A three-armed drone needs a deck that closes its electronics bay and carries a strapped 140 g battery towards the tail. Measured in mm from the body datum, x right and y forward, it rests on twelve M2-threaded spacers at (±10.2, 26.8), (±21, -3.6), (±8.1, -56.1), (±28.1, 9.6), (±31.6, 0.2) and (±5, -67.4), while a camera nose rises in front of it from y = 30.5. Three 4 mm arms on edge come in from rotor axes at (±97.5, 29.5), swept 20 degrees forward, and (0, -139.4); each has tabs 2 mm high, 70 to 74 and 83 to 88 from its axis, and rises past the deck outboard of 67.5. Each arm pushes up with 70 N at 68 from its axis, and a hard landing adds 35 N downward. It comes off for repairs, sees damp and vibration, and 300 are needed yearly.

The deck has to hold the arms down and still lift off with a screwdriver, so it is one flat piece with twelve 2.2 mm holes for M2 screws. It is routed from 2 mm phenolic laminate, flush with the tabs. That grade serves for fit and assembly; for flight the same outline is cut in carbon fibre epoxy.

Closed slots, 4.15 mm wide, locate each arm, and a notch in the edge clears the part that rises past it. The spacers flank the outer slots, close to where the 70 N arrives. The front edge stops at y = 30, which leaves 0.5 mm to the nose.

Towards the tail the sides draw in from 28.6 to 25.4 mm, so a battery strap can't creep along. Three chevrons there save mass. They leave webs of 4 mm between them and rails of at least 5.7 mm beside them.

CAD program (CadQuery, mm):

```python
"""Top plate."""

import math
import cadquery as cq

WHEELBASE = 195
FRONT_Y = 29.5
TAIL_Y = FRONT_Y - WHEELBASE * math.cos(math.radians(30))
SWEEP = 20
PLATE_T = 2
ARM_T = 4
M2_CLEAR = 2.2
TAB_PLAY = 0.1  # along the arm
FLANK_PLAY = 0.15  # across the arm: any arm, a spare too, goes into any plate without filing
RELIEF_D = 1
SLOT_RELIEF_IN = (0.4, 0.1)  # a slot's reliefs go into its flanks, and spare the strip at its end
PLATE_CORNER_R = 0.6
ARM_CORNER_R = 0.8
ROOT_U = -72
ROOT_POST_V = 5
UPPER_NOTCH_U = -67.5
INNER_TAB = (-88, -83)
UPPER_TAB = (ROOT_U - 2, ROOT_U + 2)
NOSE_POST = (10.2, 26.8)
INNER_POST = (21, -3.6)
TAIL_POST = (8.1, -56.1)
TOP_BROW = [(12.3, 30, 2.5), (13.5, 26.8, 3)]
NOTCH_HALF = 2.6
UPPER_EAR = [(-66.4, 4, 1), (-69.6, 8.5, 2.5)]  # the ears beside the notches are placed on their arms
TAIL_EAR = [(-66.4, 4.2, 1.5), (-68, 7.7, 2.5)]
CHEEK = [(17, 23.4, 4), (18.2, 14, 7), (26.5, 13.3, 4)]
FLANK = [(24.5, -4.8, 16), (14.1, -16.6, 3), (14.1, -19.8, 3), (13.3, -21.6, 2), (14.3, -24.6, 4), (14.3, -28, 2), (12.7, -29.7, 2),
         (12.7, -41.4, 3), (14.3, -43.6, 3), (14.3, -47.3, 2.5), (10, -50.1, 1.5), (11.2, -56.5, 6), (8.4, -61.8, 1.5), (10.1, -65.3, 4)]
HEX_R = 2.8
HEX_PITCH = 7.1
PIN_HOLE_D = 2
TOP_PIN_Y = 15.4
TOP_ARROW = [(0, 20), (6.6, 24.8)]
TOP_WINDOWS = [
    [(4.7, 17.4), (5.5, 10.3), (9.7, 9.4), (10.4, 12.1), (15.1, 13), (15.1, 15.5), (7, 19.2)],
    [(3.5, -11.3), (6.3, -17), (8.4, -17), (11.7, -10.5), (10.5, -9), (7.5, -10.5, 2), (4.8, -9.6)],
]
CHEVRON_Y = -20.8
CHEVRON_PITCH = 8.2
CHEVRON_COUNT = 3
CHEVRON_HALF = 7
CHEVRON_BAND = 3.6
CHEVRON_ANGLE = 30
RIGHT_ARM = cq.Location((WHEELBASE / 2, FRONT_Y, 0), (0, 0, 1), SWEEP)
LEFT_ARM = cq.Location((-WHEELBASE / 2, FRONT_Y, 0), (0, 0, 1), 180 - SWEEP)
TAIL_ARM = cq.Location((0, TAIL_Y, 0), (0, 0, 1), -90)
ARMS = [RIGHT_ARM, LEFT_ARM, TAIL_ARM]
SIDES = (1, -1)


def on_arm(arm, u, v, *radius):
    """A place beside an arm, in the plan of the body."""
    x, y, _ = (arm * cq.Location((u, v, 0))).toTuple()[0]
    return (x, y, *radius)


def mirrored(corners):
    return [(-x, *rest) for x, *rest in reversed(corners)]


def outline(corners, radius=0):
    """A plate through (x, y) or (x, y, corner radius)."""
    points = [cq.Vector(c[0], c[1], 0) for c in corners]
    sketch = cq.Workplane("XY")
    for i, (corner, point) in enumerate(zip(corners, points)):
        r = corner[2] if len(corner) > 2 else radius
        back = (points[i - 1] - point).normalized()
        ahead = (points[(i + 1) % len(points)] - point).normalized()
        half_angle = back.getAngle(ahead) / 2
        setback = r / math.tan(half_angle)
        start = point + back * setback
        middle = point + (back + ahead).normalized() * (r / math.sin(half_angle) - r)
        end = point + ahead * setback
        sketch = sketch.lineTo(start.x, start.y) if i else sketch.moveTo(start.x, start.y)
        sketch = sketch.threePointArc((middle.x, middle.y), (end.x, end.y))
    return sketch.close().extrude(PLATE_T)


def tab_slot(length):
    """The slot for a tab, with a drilled relief in each corner."""
    size = (length + TAB_PLAY, ARM_T + FLANK_PLAY)
    return (
        cq.Workplane("XY")
        .rect(*size)
        .extrude(PLATE_T)
        .rarray(size[0] - 2 * SLOT_RELIEF_IN[0], size[1] - 2 * SLOT_RELIEF_IN[1], 2, 2)
        .circle(RELIEF_D / 2)
        .extrude(PLATE_T)
    )


BODY_POSTS = [*[(side * x, y) for x, y in (NOSE_POST, INNER_POST, TAIL_POST) for side in SIDES],
              *[on_arm(arm, ROOT_U, side * ROOT_POST_V) for arm in ARMS for side in SIDES]]


def body_edge(notch_u, side_ear):
    """The right edge of a body plate, from the cheek to the tail."""
    notch = (notch_u, NOTCH_HALF, ARM_CORNER_R)
    ear, tail_ear = [notch, *side_ear], [notch, *TAIL_EAR]
    return [*CHEEK,
            *[on_arm(RIGHT_ARM, u, v, r) for u, v, r in reversed(ear)],
            *[on_arm(RIGHT_ARM, u, -v, r) for u, v, r in ear],
            *FLANK,
            *[on_arm(TAIL_ARM, u, v, r) for u, v, r in reversed(tail_ear)]]


half = [*TOP_BROW, *body_edge(UPPER_NOTCH_U - TAB_PLAY, UPPER_EAR)]
plate = outline(half + mirrored(half))

# tab slots
for arm in ARMS:
    for a, b in (INNER_TAB, UPPER_TAB):
        slot = tab_slot(b - a).val().moved(arm * cq.Location(((a + b) / 2, 0, 0)))
        plate = plate.cut(cq.Workplane(obj=slot))

# screw holes and pin hole
plate = plate.cut(cq.Workplane("XY").pushPoints(BODY_POSTS).circle(M2_CLEAR / 2).extrude(PLATE_T))
plate = plate.cut(cq.Workplane("XY").center(0, TOP_PIN_Y).circle(PIN_HOLE_D / 2).extrude(PLATE_T))

# windows and arrow
for window in (*TOP_WINDOWS, *map(mirrored, TOP_WINDOWS), TOP_ARROW + mirrored(TOP_ARROW[1:])):
    plate = plate.cut(outline(window, PLATE_CORNER_R))

# honeycomb
cell = cq.Workplane("XY").polygon(6, 2 * HEX_R).extrude(PLATE_T).edges("|Z").fillet(PLATE_CORNER_R)
plate = plate.cut(cell)
for k in range(6):
    angle = math.radians(30 + 60 * k)
    plate = plate.cut(cell.translate((HEX_PITCH * math.cos(angle), HEX_PITCH * math.sin(angle), 0)))

# chevrons
drop = CHEVRON_HALF * math.tan(math.radians(CHEVRON_ANGLE))
wing = [(CHEVRON_HALF, -drop), (CHEVRON_HALF, -drop - CHEVRON_BAND)]
chevron = outline([(0, 0), *wing, (0, -CHEVRON_BAND), *mirrored(wing)], PLATE_CORNER_R)
for k in range(CHEVRON_COUNT):
    plate = plate.cut(chevron.translate((0, CHEVRON_Y - k * CHEVRON_PITCH, 0)))

result = plate
```
